Housing for the travel control of a welding carriage. Datum: the middle of its back; x sideways, y up, depth from the back.

- Mounts on a flat steel plate: four M6 at x ±108, y ±65, and an M6 earth screw at x 110, y -35.
- Power supply on the back, 159 x 97 x 30, held by M4 screws at x ±86.5.
- Circuit board 190 x 120 on four posts at x ±88, y ±53, 45 mm above the back.
- The front panel is 250 x 200, with M4 screws at x ±105, y ±87. Its switches reach 28 mm behind it.
- Ten cables come in from above, each through its own M16 gland with a nut 28 mm across corners.
- Spatter, fumes and grinding dust must stay out.
- Annual quantity: 20.

Depth is the one free size, and the glands settle it. The board's top lies at 47 mm and the ten glands need two rows of five. I put the rows at 72 and 108 mm, so the cables come in above the board and the two rows of nuts clear each other. A depth of 148 mm then leaves room for the panel's switches and for wiring.

The case is cut from 2 mm DC01 sheet and folded, back, four walls and two lips in one piece. At 20 a year this needs no tooling. The corners are welded shut, since open ones would let grinding dust onto the board. Laid bare on the lips and on the 2 mm edges of the side walls, with screws 174 and 210 mm apart, the panel would let in fumes and fine dust. So I ask its designer for an unbroken strip of soft closed-cell foam rubber, 10 mm wide and 3 mm thick, glued round the rim of its back, flush with the edge; it passes outside the screws and presses on all four walls. Lips and wall edges lie in one plane to take it, and the corner welds are ground flush there. The screws, M4 x 8, draw the strip down to 1.5 mm. It pushes back with about 0.3 N on each millimetre of edge. Counted as a band only 50 mm wide, the 2 mm panel then bows between the screws by 5 x 0.3 x 210^4 / (384 x 210000 x 33) = 1.1 mm, so the strip stays pressed by 0.4 mm even there.

The lips, 22 mm wide, run along the top and bottom edges and hold clinch nuts for the panel's screws. Between them 156 mm stays open, so board and supply go in from the front. The posts press into holes in the back.

The model, in CadQuery:

```python
"""Controller case."""

from itertools import product as grid
import cadquery as cq

CLEAR = {3: 3.4, 4: 4.5, 5: 5.5, 6: 6.6, 8: 9, 10: 11, 12: 13.5, 16: 17.5, 20: 22, 24: 26}  # clearance holes


def pm(half, middle=0):
    return middle - half, middle + half


def row(count, pitch, middle=0):
    return [middle + pitch * (k - (count - 1) / 2) for k in range(count)]


SHEET = 2
LIP = 22
CORNER_GAP = 0.2
LID_SCREW_IN = (20, 13)
GLAND_HOLE = 16.2
CLINCH_HOLE = 5.4
CONTROLLER, CONTROLLER_SCREWS = (250, 200, 148), list(grid(pm(108), pm(65)))
CONTROLLER_INLETS = dict(zip(("stop", "motor", "home", "encoder", "end", "button", "feeder", "link", "mains", "earth"), grid(row(5, 44), (72, 108))))  # a gland for each cable
SUPPLY = (159, 97, 30)
EAR = 7
CASE_EARTH = (110, -35)
TRAVEL_POSTS = list(grid(pm(88), pm(53)))


def box(length, width, height, x=0, z=0):
    """A box centred on y = 0 and on the given x, standing on the given z."""
    return cq.Workplane("XY", origin=(x, 0, z)).box(length, width, height, centered=(True, True, False))


def lid_screws(size):
    return list(grid(pm(size[0] / 2 - LID_SCREW_IN[0]), pm(size[1] / 2 - LID_SCREW_IN[1])))


def ears(size):
    return pm(size[0] / 2 + EAR)


def tray(size):
    """A box folded from one sheet: back, four walls and two lips, which take clinch nuts for the lid. The corners are closed and welded."""
    (w, h, d), t = size, SHEET
    x, relief = (w - t) / 2, 2.5 * t

    # back, long walls and lips
    length = w - 2 * t - 2 * CORNER_GAP
    part = (
        box(length, h, d).edges("|X").fillet(2 * t)
        .cut(box(length, h - 2 * t, d - 2 * t, z=t).edges("|X").fillet(t))
        .cut(box(length, h - 2 * LIP, 2 * t, z=d - 2 * t))
    )
    for side in (1, -1):
        part = part.cut(box(2 * t, 2 * h, relief, x=side * (w / 2 - t)))

    # back and end walls
    ends = (
        box(w, h - 4 * t, d).edges("|Y and <Z").fillet(2 * t)
        .cut(box(w - 2 * t, h - 4 * t, d, z=t).edges("|Y and <Z").fillet(t))
    )
    part = part.union(ends)
    for side in (1, -1):
        part = part.union(box(t, h, d - relief, x=side * x, z=relief))

    return (
        part.copyWorkplane(cq.Workplane("XY", origin=(0, 0, d)))
        .pushPoints(lid_screws(size)).circle(CLINCH_HOLE / 2).cutBlind(-t)
    )


back = cq.Workplane("XY")
inlet_wall = cq.Workplane("XZ", origin=(0, CONTROLLER[1] / 2, 0))

result = (
    tray(CONTROLLER)
    .copyWorkplane(back).pushPoints([*CONTROLLER_SCREWS, CASE_EARTH]).circle(CLEAR[6] / 2).cutBlind(SHEET)
    .copyWorkplane(back).pushPoints([(x, 0) for x in ears(SUPPLY)]).circle(CLEAR[4] / 2).cutBlind(SHEET)
    .copyWorkplane(back).pushPoints(TRAVEL_POSTS).circle(7.1 / 2).cutBlind(SHEET)
    .copyWorkplane(inlet_wall).pushPoints(list(CONTROLLER_INLETS.values())).circle(GLAND_HOLE / 2).cutBlind(SHEET)
)
```
